Loose ingots, 85 mm high, must be pushed together as a gripper's jaws close on their ends, and kept from sliding sideways. Each jaw is a steel angle with an upright 114 mm high inside, a lip 40 mm wide and a 10 mm radius between them; one of these parts is welded into the angle at either end of the row, turned 20° outward so that the mouth is wider than the row. Behind it the upright is slotted from 29 mm above the lip. It must not stand out beyond the lip. A fast turn presses the row against two of them with 540 N each. Four per gripper make 4,000 a year.

A flat gusset does this job: it stands on the lip, leans on the upright, and the 20° turn makes its face a funnel.

It is 40 mm wide at the foot. Turned by 20° it still ends just inside the lip. At 60 mm high it meets the ingots well above mid-height, so they don't tip over it. The free edge slopes back to 20 mm at the top, with rounded corners, so that an ingot slides along it and doesn't catch.

The inner corner is cut off at 11 mm, which clears the jaw's 10 mm bend and lets both edges sit tight for welding.

The slot leaves only 18 mm of upright edge to weld, so I count on the lip alone: 540 N at the top, 60 mm up, bends the 29 mm of edge there with 32 N m, or 186 MPa in 6 mm plate. S235 is enough, and laser cutting finishes the piece in one step.

The model, in CadQuery:

```python
"""End stop. It stands in the jaw's angle, its corner cut clear of the bend."""

import cadquery as cq

JAW_THICK = 6
JAW_LIP = 46
JAW_RADIUS = 10
END_STOP_HIGH = 60

wide, corner = JAW_LIP - JAW_THICK, JAW_RADIUS + 1
stop = (
    cq.Workplane("XY")
    .polyline([
        (-corner, 0),
        (0, corner),
        (0, END_STOP_HIGH),
        (-wide / 2, END_STOP_HIGH),
        (-wide, END_STOP_HIGH / 3),
        (-wide, 0),
    ])
    .close()
    .extrude(JAW_THICK)
    .edges(
        cq.selectors.NearestToPointSelector((-wide / 2, END_STOP_HIGH, JAW_THICK / 2))
        + cq.selectors.NearestToPointSelector((-wide, END_STOP_HIGH / 3, JAW_THICK / 2))
    )
    .fillet(6)
)

result = stop
```
